It closes the gear case that serves as a robot's right suspension arm, and carries the outer ends of what turns in it. From the arm's pivot toward the wheel, three 2 mm gear pins stand at 10.8, 23.4 and 37.8 mm and project 3.15 mm from the case's rim, and the 6 mm axle stands at 54 mm in a bush 9 mm across and 4 mm long, beside a gear of 13 mm tip radius that ends 0.3 mm below the rim and whose face there is recessed at least 1 mm deep over a 19 mm circle; the case has a 1.8 mm wall with 15.5 mm end radii, three screw bosses (17 mm along and 11.6 mm to either side, and 71.2 mm along), and a 4 mm spring peg 27 mm above the pivot. The arm swings 28 degrees in an 8.2 mm hole of a fixed pillar just outside the cover; the bush takes up to 39 N, the pillar about 15 N and the peg's end 10 N, among floor dust; 100,000 are needed a year.

One ABS moulding does all these jobs. The plate is 2.2 mm thick and follows the case, with an extension up to the spring peg, whose end it holds in a 4.1 mm hole.

The bush sits in a blind seat. Its pressure is 39 / (6 × 4) = 1.6 MPa, and the 1.4 mm floor behind it takes the thrust when the wheel is pushed outward and the gear meets the bush. A hollow spigot, 8 mm across, is the arm's outer journal, and a low collar at its foot takes side thrust.

Three pins must enter at once, so each 2.1 mm socket opens in a 45 degree funnel, 3.5 mm wide. The sockets are 3.2 mm deep and stand out from the plate as small caps.

A rim 1 mm high laps inside the case wall and keeps dust out. It is left out round the axle, where it would touch the large gear.

CAD program (FreeCAD, mm):

```python
"""Right gear cover.

The origin is on the pivot's axis, level with the case's rim; x runs toward the axle, z out of the case, and up is -y.
"""

import FreeCAD as App
import Part
from FreeCAD import Vector

CLEAR_S = 2.5
BOSS_S = 5.2
MODULE = 0.6
PINION_TEETH = 12
CLUSTER_TEETH = (24, 30, 36)
AXLE_TEETH = 42
PIN_D = 2
PIN_SEAT = PIN_D + 0.1
PIN_L = 14
PIN_Z = 0.95
CASE_TOP = 11.8
CASE_W = 14
CASE_WALL = 1.8


def centres(a, b):
    return MODULE * (a + b) / 2


TRAIN = [sum(centres(PINION_TEETH, z) for z in (*CLUSTER_TEETH, AXLE_TEETH)[:n]) for n in (1, 2, 3, 4)]
ARM_L = TRAIN[3]
ARM_R = 15.5
ARM_SCREWS = [(17, 11.6), (17, -11.6), (ARM_L + 17.2, 0)]
HORN_Z = 27
HORN_FRONT = -5
HORN_TOP = 32.5
PEG_D = 4
SPIGOT_D = 8
SPIGOT_L = 3.2
BUSH_D = 9
BUSH_L = 4
BUSH_SUNK = 1


def discs(points, d, z0, z1):
    """Upright cylinders from z0 up to z1."""
    return [Part.makeCylinder(d / 2, z1 - z0, Vector(x, y, z0)) for x, y in points]


def slot(inset, z0, z1):
    """The arm's long round-ended shape, from z0 up to z1."""
    r = ARM_R - inset
    wire = Part.Wire([
        Part.LineSegment(Vector(0, -r, z0), Vector(ARM_L, -r, z0)).toShape(),
        Part.Arc(Vector(ARM_L, -r, z0), Vector(ARM_L + r, 0, z0), Vector(ARM_L, r, z0)).toShape(),
        Part.LineSegment(Vector(ARM_L, r, z0), Vector(0, r, z0)).toShape(),
        Part.Arc(Vector(0, r, z0), Vector(-r, 0, z0), Vector(0, -r, z0)).toShape(),
    ])
    return Part.Face(wire).extrude(Vector(0, 0, z1 - z0))


def horn(t):
    points = [(HORN_FRONT, 10), (14, 10), (3.5, HORN_TOP), (HORN_FRONT, HORN_TOP)]
    wire = Part.makePolygon([Vector(x, y, 0) for x, y in points + points[:1]])
    solid = Part.Face(wire).extrude(Vector(0, 0, t))
    for x, y, r in [(3.5, HORN_TOP, 3), (HORN_FRONT, HORN_TOP, 1)]:
        corner = [e for e in solid.Edges
                  if abs(e.CenterOfMass.x - x) < 0.01 and abs(e.CenterOfMass.y - y) < 0.01]
        solid = solid.makeFillet(r, corner)
    return solid


def gear_pins():
    return [(x, 0) for x in TRAIN[:3]]


def make_left_gear_cover():
    t = CASE_W - CASE_TOP

    # screw tab at the arm's end, its seam turned into the plate
    x, y = ARM_SCREWS[2]
    tab = Part.makeCylinder((BOSS_S + 0.8) / 2, t, Vector(x, y, 0))
    tab.rotate(Vector(x, y, 0), Vector(0, 0, 1), 180)
    plate = slot(0, 0, t).multiFuse([tab, horn(t)]).removeSplitter()

    # lap that keeps dust out
    lap = slot(CASE_WALL + 0.2, -1, 0).cut(slot(CASE_WALL + 1.4, -1, 0))
    for tool in discs(ARM_SCREWS, BOSS_S + 0.6, -1, 0) + discs([(ARM_L - 4, 0)], 2 * ARM_R + 6, -1, 0):
        lap = lap.cut(tool)

    bush = discs([(ARM_L, 0)], BUSH_D + 4, -BUSH_SUNK, BUSH_L + 0.4)

    # outer journal and thrust collar
    r = SPIGOT_D / 2
    journal = [
        Part.makeCylinder(r + 2, 0.25, Vector(0, 0, t)),
        Part.makeCylinder(r, SPIGOT_L - 0.5, Vector(0, 0, t)),
        Part.makeCone(r, r - 0.5, 0.5, Vector(0, 0, t + SPIGOT_L - 0.5)),
    ]

    # blind sockets, with funnels that find the pins' ends
    depth = PIN_Z + PIN_L + 0.05 - CASE_TOP
    sockets = discs(gear_pins(), 4.6, t, depth + 0.95)

    cover = plate.multiFuse(lap.Solids + bush + journal + sockets).removeSplitter()

    holes = [Part.makeCone(2, 2.2, SPIGOT_L, Vector(0, 0, t))]
    holes += discs([(ARM_L, 0)], BUSH_D - 0.06, -BUSH_SUNK, BUSH_L - BUSH_SUNK)  # blind: its floor takes the wheel's thrust
    holes += discs([(0, HORN_Z)], PEG_D + 0.1, 0, t)
    holes += discs(gear_pins(), PIN_SEAT, 0, depth)
    holes += [Part.makeCone(PIN_SEAT / 2 + 0.7, PIN_SEAT / 2, 0.7, Vector(x, y, 0)) for x, y in gear_pins()]
    holes += discs(ARM_SCREWS, CLEAR_S, 0, t)
    for hole in holes:
        cover = cover.cut(hole)
    return cover.removeSplitter()


part = make_left_gear_cover()

result = part.mirror(Vector(0, 0, 0), Vector(0, 1, 0))
Part.show(result)
```
